The heel of a toy robot's foot rests on this roller, which turns freely while the foot slides forward.

- Datum: axle centre, midway between the cradles.
- The axle is a fixed steel pin, Ø2 mm.
- Cradle faces stand at ±7.3 mm along the axle.
- The floor lies 5 mm below the axle, and the heel's wall 5.4 mm behind it.
- The sole's window is 14.4 mm wide and 10 mm long, centred under the axle. The sole's top lies 2.2 mm below the axle.
- Load: up to 3.3 N, the whole toy leaning on one heel. Speed: up to about 300 rpm, in bursts.
- It runs without care on dusty indoor floors.
- Two in each toy, 200,000 a year.

The floor's distance fixes the diameter at 10 mm, and that leaves 0.4 mm to the heel's wall. Acetal runs on a steel pin without a bush, and moulding gives the finished roller.

A solid roller would be 4 mm thick from bore to rim and would sink as it cools. Instead it is cored from both ends: a hub of about Ø4.5, a rim about 1.3 mm thick and a 1.4 mm web in the middle. The Ø2.1 bore opens slightly toward both ends, so that its core pins can draw.

The hub is 14 mm long and has 0.3 mm of play at each cradle. The rim stands back by 0.5 mm a side, so only the small hub face can rub, and the gate's mark on the rim touches nothing. The tread is 0.1 mm lower in radius at its ends than in the middle, where the mould parts.

CAD program (FreeCAD, mm):

```python
"""Rear roller. Slightly crowned, and cored from both ends."""

import math
import FreeCAD as App
import Part
from FreeCAD import Vector

CORE = 0.6
PIN = 2


def slope(degrees):
    return math.tan(math.radians(degrees))


def barrel(profile):
    """A turned shape from (distance along its axis, radius) points."""
    points = [(profile[0][0], 0), *profile, (profile[-1][0], 0), (profile[0][0], 0)]
    wire = Part.makePolygon([Vector(r, 0, s) for s, r in points])
    return Part.Face(wire).revolve(Vector(0, 0, 0), Vector(0, 0, 1), 360)


ROLLER_D = 10
ROLLER_HALF = 7
ROLLER_SIDE = 0.5  # the rim is set back from the hub's running face, and takes the gate


def running_bore(z0, z1, d=PIN + 0.1):
    """A cored bore with its draft and a lead-in at both ends."""
    grow = (z1 - z0) / 2 * slope(CORE)
    return barrel([(z0, d / 2 + 0.3), (z0 + 0.25, d / 2 + grow), ((z0 + z1) / 2, d / 2), (z1 - 0.25, d / 2 + grow), (z1, d / 2 + 0.3)])


r, half = ROLLER_D / 2, ROLLER_HALF
side = [(half, 2.2), (0.7, 2.3), (0.7, r - 1.35), (half - ROLLER_SIDE, r - 1.25), (half - ROLLER_SIDE, r - 0.1)]
roller = barrel([*side, (0, r), *((-z, x) for z, x in side[::-1])])
roller = roller.cut(running_bore(-half, half))

result = roller
Part.show(result)
```
